The two landing hoops of a cargo multicopter are tied by a crossbar, and this fitting joins one end of it to a hoop. We need 400 a year.

Take the hoop's axis as z, with x pointing along the crossbar. The hoop is a straight 28 mm tube here. The crossbar is an 18 mm tube, square to it, and its end stands at x = 26. A separate cap grips the far side of the hoop. One M5 bolt comes through the cap along x, inside an 8 mm spacer, 28 mm long, that crosses the hoop; the bolt ends in your part.

A hard landing spreads the hoops and pulls the crossbar with up to 320 N. Expect mud, wet grass and knocks.

The fitting is a half saddle on the hoop and a socket on the bar. The saddle has the same section all along, so I extrude it in 6061-T6 with a solid web, saw off 30 mm, and mill only the round socket from the web.

The saddle has 3 mm of wall round the 28 mm hoop. It stops 0.4 mm short of the hoop's axis, so that it grips the tube before it can meet the cap. Small flats, 14.1 mm from the axis, then land on the spacer, which keeps the bolt from crushing the tube. The M5 thread has about 12 mm of metal.

The socket is bored 18.3 mm, 14 mm deep, with a lead-in, in a neck of 23 mm. The bar is bonded in: 320 N over π × 18 × 14 = 792 mm² is 0.4 MPa, little for epoxy.

The part in CadQuery (millimetres):

```python
"""Crossbar tee."""

from math import acos, atan2, cos, hypot, sin, sqrt
import cadquery as cq

BOND = 0.3
LEAD_IN = 0.5
HOOP_D = 28
STRUT_D = 18
TEE_R = 17
TEE_L = 30
TEE_SEAT = 26
TEE_SOCKET = 14
TEE_NECK = 23
TEE_PAD = 5
TEE_SPLIT = 0.4
TEE_SPACER = (8, 5.3, HOOP_D)


def seat_bore(body, d, depth):
    """A bore with a lead-in for what is pushed into it."""
    return (
        body.faces(">X").workplane(origin=(0, 0, 0)).hole(d, depth)
        .faces(">X").edges(cq.selectors.RadiusNthSelector(0)).chamfer(LEAD_IN)
    )


def tangent(centre, r, point, side):
    """Where a line from point touches a circle."""
    dx, dy = point[0] - centre[0], point[1] - centre[1]
    angle = atan2(dy, dx) + side * acos(r / hypot(dx, dy))
    return centre[0] + r * cos(angle), centre[1] + r * sin(angle)


def saddle_bore():
    """Fits the hoop, with a flat on either side for the spacer through which the bolt clamps. The halves close by 0.2 before they meet it."""
    flats = cq.Workplane("XY").rect(TEE_SPACER[2] + 0.2, TEE_SPACER[0] + 1).extrude(TEE_L, both=True)
    return cq.Workplane("XY").circle(HOOP_D / 2).extrude(TEE_L, both=True).union(flats)


def tee_extrusion():
    """An extrusion, with a web from which the socket is milled."""
    web = TEE_NECK / 2 + 1
    x, y = tangent((0, 0), TEE_R, (TEE_SEAT, web), 1)
    pad = TEE_SEAT - TEE_PAD
    pad_y = (TEE_R**2 - x * pad) / y  # on the tangent line
    split_y = sqrt(TEE_R**2 - TEE_SPLIT**2)
    return (
        cq.Workplane("XY")
        .moveTo(pad, 0)
        .lineTo(pad, pad_y)
        .lineTo(x, y)
        .tangentArcPoint((TEE_SPLIT, split_y), relative=False)
        .lineTo(TEE_SPLIT, 0)
        .mirrorX()
        .extrude(TEE_L / 2, both=True)
        .cut(saddle_bore())
    )


neck = (
    cq.Workplane("YZ", origin=(TEE_SEAT - TEE_PAD, 0, 0))
    .circle(TEE_NECK / 2)
    .extrude(TEE_PAD + TEE_SOCKET)
)
bolt_hole = (
    cq.Workplane("YZ", origin=(HOOP_D / 2 - 0.5, 0, 0))
    .circle(5 / 2)
    .extrude(TEE_SEAT - HOOP_D / 2 + 2)
)

body = tee_extrusion().union(neck)
body = seat_bore(body, STRUT_D + BOND, TEE_SOCKET)
result = body.cut(bolt_hole)
```
